- Petrol tank of an unmanned survey aeroplane, 150 a year. It holds 27 litres and at least 4 % of air above them for warming.
- Goes in from the front through frame openings 298 mm wide with 30 mm corners. The first is 284 mm high; a second, 125 mm behind it, is 258 mm high.
- It rests on a floor pad 8 mm above the openings' lower edge, and has 510 mm of length to lie in.
- An expanding plug for a 32 mm hole carries vent and filling tubes. It stands 19 mm above its seat and must sit at the top.
- A pickup in a grommet for a 12 mm hole leaves through the rear wall, low down.
- Two straps hold it down; plywood blocks, set to its length, stop it in front and behind. Fuel surges with 590 N at 3 g; the vent opens at 50 mbar.

A closed box without seams is what petrol asks for, and at 150 a year rotational moulding gives one from a cheap tool. HDPE bears petrol and knocks.

Outside it measures 282 × 470 × 230 mm, with 8 mm free on each side in the openings. With a 2.5 mm wall and 30 mm radii it holds about 28.4 litres, so 1.4 litres of air remain over 27 of fuel. The radii match the frames' corners, let the powder flow evenly, and stiffen the walls against surge and vent pressure. They don't keep them flat: at 50 mbar a side, 225 mm high and 2.5 mm thick, bulges by about 6 mm. Strapped down in the middle of the openings, the tank then still clears them by 2 mm. At 290 mm wide it would have only 4 mm free, and would press on the plywood and chafe. Its length makes up for the narrower box, and leaves 40 mm of the 510 for the blocks and the pickup's end.

The neck is 50 mm across and 18 mm high. It sits 62 mm from the front end, so it passes the higher first frame but stops short of the lower second one, and the plug can stay in while the tank slides home. Its 32 mm hole is drilled after moulding, like the 12 mm pickup hole, which lies 35 mm above the floor.

The model, in build123d:

```python
"""Tank. The origin is the middle of the box; y runs aft and z up. It is filled through the plug, and full when fuel runs back out of the plug's level tube, which ends 18 mm under the roof. With the aircraft on its wheels, 2.5 degrees nose up, 4.4 % of air then remain, for 44 K of warming."""

from build123d import *

TANK = (282, 470, 230)  # leaves 8 mm on each side in the frames, for 6 mm of bulge
TANK_ROUND = 30
TANK_WALL = 2.5
FILLER = (50, 18, 32)
FILLER_Y = -173
PICKUP_Z = -80
PICKUP_HOLE = 12


def tank_body(wall=0.0):
    with BuildPart() as body:
        Box(*(size - 2 * wall for size in TANK))
        fillet(body.edges(), TANK_ROUND - wall)
        with BuildSketch(Plane.XY.offset(TANK[2] / 2 - 10)):
            with Locations((0, FILLER_Y)):
                Circle(FILLER[0] / 2 - wall)
        extrude(amount=FILLER[1] + 10 - wall)
        root, end = body.edges().filter_by(GeomType.CIRCLE).filter_by(lambda edge: edge.is_closed).sort_by(Axis.Z)[-2:]
        fillet(end, 4 - wall)
        fillet(root, 4 + wall)
    return body.part


with BuildPart() as tank:
    add(tank_body() - tank_body(TANK_WALL))
    with Locations((0, FILLER_Y, TANK[2] / 2 + FILLER[1])):
        Cylinder(FILLER[2] / 2, 12, mode=Mode.SUBTRACT)
    with Locations((0, TANK[1] / 2, PICKUP_Z)):
        Cylinder(PICKUP_HOLE / 2, 12, rotation=(90, 0, 0), mode=Mode.SUBTRACT)

result = tank.part
```
